- Weather and finger guard for the right side of a walk-behind lifting machine, taken off for service.
- Datum: the front axle's middle at floor level; x right, y forward, z up, in mm.
- Inner edge: meets a 3 mm sponge seal on the bonnet's side at x = 60, from y = −469 to 185. Behind the seal, the frame's side lies at x = 60 too.
- Fixings: three M6 screws, with outer seats at (311, −345, 410), (263, −770, 380) and (236, −1255, 575).
- Front tyre: 410 mm in diameter, axle 205 up, inner face at x = 282, shifting 50 each way.
- Rear wheels steer about y = −1150 and reach 410 high.
- A lift actuator at x = 100 passes up through the roof and sweeps there from y = −662 to −486.
- A stabiliser folds back under the sill from y = −282 to −775, at most 215 high at the skin. Its lock's knob, 31 mm across, stands outside the skin and reaches (345, −407, 262) when drawn.
- The bumper, from y = 185 to 195, is 440 high out to x = 200.
- Ballast inside: 706 high out to x = 135, and 650 high at x = 210.
- Stay within x = 400.
- Rain, sun and knocks. 100 a year; tooling at most €8,000.

The cover is about 1.6 m long and must bulge round ballast and wheel, so folded sheet will not do. An injection mould of that size would far exceed €8,000, and laminating by hand costs hours on every piece. I vacuum-form ABS on one simple tool, rout the edges and paint the cover white, since bare ABS turns brittle in the sun. The sheet starts 5 mm thick: over a form this deep its area grows about 1.7 times, which leaves the 3 mm drawn as an average.

The blends round arches and screw seats have an outside radius of about 15 mm, so the sheet does not thin sharply there. The creases stiffen a large thin skin.

The front arch is cut at 256 mm radius, 51 mm clear of the tyre. The rear arch rises to 460 mm, 50 mm above the steered wheels. A notch in the roof, from y = −690 to −460, lets the actuator swing. A narrower and shallower one, from y = −665 to −468, would let it pass but trap a finger: the actuator, 54 mm wide, would close to 3 mm from the rear edge, 18 mm from the front edge and about 5 mm from the outer edge, where a finger needs 25 mm. The notch leaves 28, 26 and about 30 mm. That saves a finger at the cover's edges, but not at the frame, whose side the actuator passes at 13 mm. Nor does it save a hand: with the actuator at the front, about 150 × 95 mm stands open behind it and then closes to 28 mm, where a hand needs 100 mm. So wide a notch would let the rain in, so a rubber gaiter must close the notch round the actuator, split so that the cover still comes off. It must also be firm enough to keep fingers and hands out. I ask the lift's designer for it, to fill an opening of 230 × 95 mm and grip the notch's edge. The machine lacks it so far, and without it the notch can still crush a finger against the frame, or a hand. Some rain gets in there all the same, so the actuator must be a sealed one.

The inner edge lies at x = 62, which squeezes the 3 mm seal to 2 mm. The notch leaves the rear 9 mm of the seal bare, and the gaiter must cover them. Behind the seal, a gap of 2 mm to the frame stays open. Each screw sits in a formed dimple with a flat floor and a hole 7 mm wide. Head and washer are 4.9 mm high and the dimples about 2, 4 and 5 mm deep from front to rear, so the front head stands about 3 mm proud and the middle one 1 mm. The play of round holes would allow for the spread of formed parts, but not for the sun: from 20 to 60 °C, ABS grows about 2.8 mm more than the steel frame over the 910 mm between the outer screws, and round holes there would give 1 mm. So the front and rear holes are slots of 7 × 11 mm that point to the middle screw. From there the skin outgrows the frame by about 1.3 mm to the front screw and 1.6 mm to the rear one, and each slot gives 2.5 mm either way. The screws in the slots are tightened only lightly, so that the skin can slide under their washers, and a nylon patch on the thread keeps them from working loose.

CAD program (build123d, mm):

```python
"""Right cover."""

import functools
import math
from build123d import *

TYRE_D = 410
AXLE_Z = TYRE_D / 2
BALLAST_BARS = [(-1255, 575), (-980, 530)]
COVER_WALL = 3
COVER_SEAM, COVER_NOSE_Z = 62, 445
COVER_ROWS = [
    (-1420, 650, 224, 616, 230, 510, 233, 290, 234, 240),
    (-1280, 708, 236, 630, 242, 510, 245, 290, 246, 240),
    (-1140, 744, 247, 628, 253, 508, 256, 288, 257, 239),
    (-1000, 762, 258, 620, 265, 498, 262, 280, 268, 235),
    (-860, 763, 268, 607, 276, 473, 247, 268, 276, 230),
    (-720, 754, 278, 590, 287, 440, 239, 264, 284, 230),
    (-580, 737, 288, 568, 298, 402, 254, 270, 296, 237),
    (-440, 714, 299, 541, 309, 361, 285, 279, 311, 246),
    (-300, 679, 311, 510, 321, 320, 322, 285, 324, 252),
    (-160, 630, 320, 472, 329, 305, 331, 280, 333, 252),
    (-20, 576, 322, 440, 330, 300, 332, 276, 334, 250),
    (120, 504, 322, 390, 329, 295, 331, 272, 333, 248),
    (260, 426, 322, 330, 327, 290, 329, 268, 331, 246),
]
COVER_PLAN = [(0, -1398), (140, -1366, 60), (420, -1229), (420, 5), (200, 158, 60), (0, 215)]
COVER_BOX = (40, 500, -1410, 230, 112, 900)
CREASE_BLEND, CREASE_R = 28, 15
DIMPLE_R, DIMPLE_FLANK = 12, 30
FENDER_X, FENDER_R = 358, 256
FENDER_LINE = [(FENDER_X, 0), (FENDER_X, FENDER_R + 20, 18), (FENDER_X - 30, FENDER_R + 52, 40), (0, FENDER_R + 90)]  # x, radius
REAR_ARCH = [(-862, 90), (-925, 390, 120), (-1010, 460, 120), (-1500, 460)]
ARCH_LIP_X, ARCH_LIP_SLANT, ARCH_LIP_W = 288, 5, 24
SILL_LINE = [(-FENDER_R, 232), (-450, 228, 200), (-765, 192, 25), (-795, 135), (-900, 135)]
ACTUATOR_NOTCH = [(-690, 790), (-690, 694, 12), (-460, 664, 12), (-460, 790)]  # its edges stay 25 or more from the swinging actuator, for a finger
COVER_SCREWS = [(311, -345, 410), (263, -770, 380), (236, *BALLAST_BARS[0])]  # seats x, y, z
SCREW_HOLE, SCREW_SLOT = 7, 11  # width of all holes, length of the front and rear ones


def polar(r, angle, about=(0, 0)):
    return about[0] + r * math.cos(math.radians(angle)), about[1] + r * math.sin(math.radians(angle))


def heading(a, b):
    return math.degrees(math.atan2(b[1] - a[1], b[0] - a[0]))


def shifted(line, by):
    """An open line moved to its left by one distance, or by one for each of its legs."""
    ways = [heading(a, b) + 90 for a, b in zip(line, line[1:])]
    by = by if isinstance(by, list) else [by] * len(ways)
    out = [polar(by[0], ways[0], line[0])]
    for p, a, b, da, db in zip(line[1:], ways, ways[1:], by, by[1:]):
        turn = math.radians(b - a)
        slide = (da * math.cos(turn) - db) / math.sin(turn) if abs(math.sin(turn)) > 0.15 else 0
        out.append((*polar(slide, a - 90, polar(da, a, p)), *[r - math.copysign(1, math.sin(turn)) * da for r in p[2:]]))
    return out + [polar(by[-1], ways[-1], line[-1])]


def at(origin, z_dir=(0, 0, 1), x_dir=None):
    return Location(Plane(origin, x_dir=x_dir, z_dir=z_dir))


def outward(s, x, yz):
    """On side s, z pointing away from the middle and x forward."""
    return at((s * x, *yz), (s, 0, 0), (0, 1, 0))


def outline(corners):
    """A polygon; a third number rounds that corner."""
    with BuildSketch(mode=Mode.PRIVATE) as sketch:
        with BuildLine():
            Polyline(*[c[:2] for c in corners], close=True)
        make_face()
        for x, y, radius in (c for c in corners if len(c) == 3):
            fillet(sketch.vertices().sort_by_distance((x, y, 0))[0], radius)
    return sketch.sketch


def oblong(x0, x1, y0, y1, *radius):
    return outline([(x0, y0, *radius), (x1, y0, *radius), (x1, y1, *radius), (x0, y1, *radius)])


def plate(shape, t, holes=(), windows=()):
    """A flat piece on z = 0, with holes (x, y, d) and windows."""
    with BuildPart() as part:
        with BuildSketch():
            add(shape)
            for x, y, d in holes:
                with Locations((x, y)):
                    Circle(d / 2, mode=Mode.SUBTRACT)
            for window in windows:
                add(window, mode=Mode.SUBTRACT)
        extrude(amount=t, dir=(0, 0, 1))
    return part.part


def revolved(corners):
    """A section (r, z) turned about z."""
    section = outline(corners)
    with BuildPart() as part:
        with BuildSketch(Plane.XZ):
            add(section)
        revolve(axis=Axis.Z)
    return part.part


def rod(mouth, along, d, length):
    return Solid.make_cylinder(d / 2, length, Plane(mouth, z_dir=along))


def block(x0, x1, y0, y1, z0, z1, radius=0):
    with BuildPart(mode=Mode.PRIVATE) as part:
        with Locations(((x0 + x1) / 2, (y0 + y1) / 2, (z0 + z1) / 2)):
            Box(x1 - x0, y1 - y0, z1 - z0)
        if radius:
            fillet(part.edges().filter_by(Axis.Z), radius)
    return part.part


def cover_line(row):
    """Control points of a section: the roof's arc, and each crease between two points that keep it tight."""
    _, top, *rest = row
    creases = list(zip(rest[::2], rest[1::2]))
    creases.append((creases[-1][0], 100))
    drop = top - creases[0][1]
    roof = Edge.make_three_point_arc((20, top + 0.09 * drop), ((COVER_SEAM + creases[0][0]) / 2, top - 0.38 * drop), creases[0])
    line = [tuple(roof @ share)[:2] for share in (0, 0.18, 0.36, 0.54, 0.72, 0.89)]
    for a, b in zip(creases, creases[1:]):
        setback = min(CREASE_BLEND, math.dist(a, b) / 2.1)
        line += [a, polar(setback, heading(a, b), a), polar(setback, heading(b, a), b)]
    return line + creases[-1:]


def cover_section(k, inset):
    """Row k drawn in by inset, measured square to the skin."""
    y, line = COVER_ROWS[k][0], cover_line(COVER_ROWS[k])
    before, after = COVER_ROWS[max(k - 1, 0)], COVER_ROWS[min(k + 1, len(COVER_ROWS) - 1)]
    drift = [(Vector(b) - Vector(a)) / (after[0] - before[0]) for a, b in zip(cover_line(before), cover_line(after))]
    slopes = [Vector(polar(1, heading(a, b) + 90)).dot(da + db) / 2 for a, b, da, db in zip(line, line[1:], drift, drift[1:])]
    p = [Vector(x, y, z) for x, z in shifted(line, [-inset * math.hypot(1, s) for s in slopes])]
    p[-1] -= Vector(0, 0, inset)
    back = [p[-1], Vector(p[0].X, y, 70 - inset), p[0]]
    skin = Edge.make_bspline(p, [0] * 3 + list(range(len(p) - 2)) + [len(p) - 3] * 3, 3)
    return Wire([skin, *[Edge.make_line(a, b) for a, b in zip(back, back[1:])]])


def fender(inset):
    section = outline(shifted(FENDER_LINE, inset) + [(0, 0)])
    with BuildPart() as part:
        with BuildSketch(Plane((0, 0, AXLE_Z), x_dir=(1, 0, 0), z_dir=(0, 1, 0))):
            add(section)
        revolve(axis=Axis((0, 0, AXLE_Z), (1, 0, 0)))
    return part.part


def arch_lip(inset):
    slant = math.radians(ARCH_LIP_SLANT)
    plane = Plane((ARCH_LIP_X - REAR_ARCH[0][0] * math.tan(slant), 0, 0), x_dir=(math.sin(slant), math.cos(slant), 0), z_dir=(math.cos(slant), -math.sin(slant), 0))
    faces = []
    for depth in (inset, 70):
        edge = shifted(REAR_ARCH, -(ARCH_LIP_W + depth - inset * math.sqrt(2)))
        edge[0] = polar(-40, heading(*edge[:2]), edge[0])
        faces.append(plane.offset(-depth) * outline(edge + [(edge[-1][0], edge[0][1])]).face())
    with BuildPart() as part:
        loft(faces, ruled=True)
        fillet(on_skin(part.faces().sort_by(Axis(plane.origin, plane.z_dir))[-1].edges()), CREASE_R - inset)
    return part.part


def dimple(x, y, z, inset):
    line = shifted([(0, 0), (DIMPLE_R, 0, CREASE_R), polar(50, DIMPLE_FLANK, (DIMPLE_R, 0))], -inset)
    return outward(1, x, (y, z)) * revolved(line + [(0, line[-1][1])])


def on_skin(edges):
    return [e for e in edges if all(low + 1 < v < high - 1 for v, low, high in zip(e @ 0.5, COVER_BOX[::2], COVER_BOX[1::2]))]


@functools.cache
def cover_body(inset):
    """The right half of the body as one solid, drawn in by inset."""
    box = block(*COVER_BOX)
    hull = Solid.make_loft([cover_section(k, inset) for k in range(len(COVER_ROWS))]) & box
    blended = [
        (fender(inset) & box, Mode.ADD, CREASE_R + inset),
        (arch_lip(inset) & box, Mode.ADD, CREASE_R + inset),
        (plate(outline(shifted(COVER_PLAN, inset)), COVER_BOX[5]), Mode.INTERSECT, CREASE_R - inset),
        *[(dimple(*seat, inset), Mode.SUBTRACT, CREASE_R - inset) for seat in COVER_SCREWS],
    ]
    with BuildPart() as body:
        add(hull)
        for feature, mode, radius in blended:
            before = body.part
            add(feature, mode=mode)
            fillet(on_skin(new_edges(before, feature, combined=body.part)), radius)
    return body.part


@functools.cache
def cover_trim():
    """What the router leaves of the formed shell, in y and z."""
    cuts = [outline(REAR_ARCH + [(-1500, 90)]), outline(SILL_LINE + [(-900, 0), (0, 0), (0, SILL_LINE[0][1])]), outline(ACTUATOR_NOTCH), oblong(0, 400, 0, COVER_NOSE_Z)]
    blank = oblong(-1450, 260, 110, 780)
    with BuildSketch() as sketch:
        add(blank)
        for cut in cuts:
            add(cut, mode=Mode.SUBTRACT)
        with Locations((0, AXLE_Z)):
            Circle(FENDER_R, mode=Mode.SUBTRACT)
    return sketch.sketch


def screw_hole(x, y, z):
    """Round at the middle screw; at the others a slot toward it, since the skin outgrows the frame in the sun."""
    middle = COVER_SCREWS[1][1:]
    if (y, z) == middle:
        return rod((x + 1, y, z), (-1, 0, 0), SCREW_HOLE, 10)
    slot = SlotOverall(SCREW_SLOT, SCREW_HOLE, rotation=heading((y, z), middle))
    return outward(1, x - 9, (y, z)) * plate(slot, 10)


@functools.cache
def make_right_cover():
    outside, inside, trim = cover_body(0), cover_body(COVER_WALL), cover_trim()
    holes = [screw_hole(*seat) for seat in COVER_SCREWS]
    with BuildPart() as cover:
        add(outside)
        with BuildSketch(Plane.YZ.offset(COVER_SEAM)):
            add(trim)
        extrude(amount=FENDER_X, dir=(1, 0, 0), mode=Mode.INTERSECT)
        add(inside, mode=Mode.SUBTRACT)
        for hole in holes:
            add(hole, mode=Mode.SUBTRACT)
    return cover.part


result = make_right_cover()
```
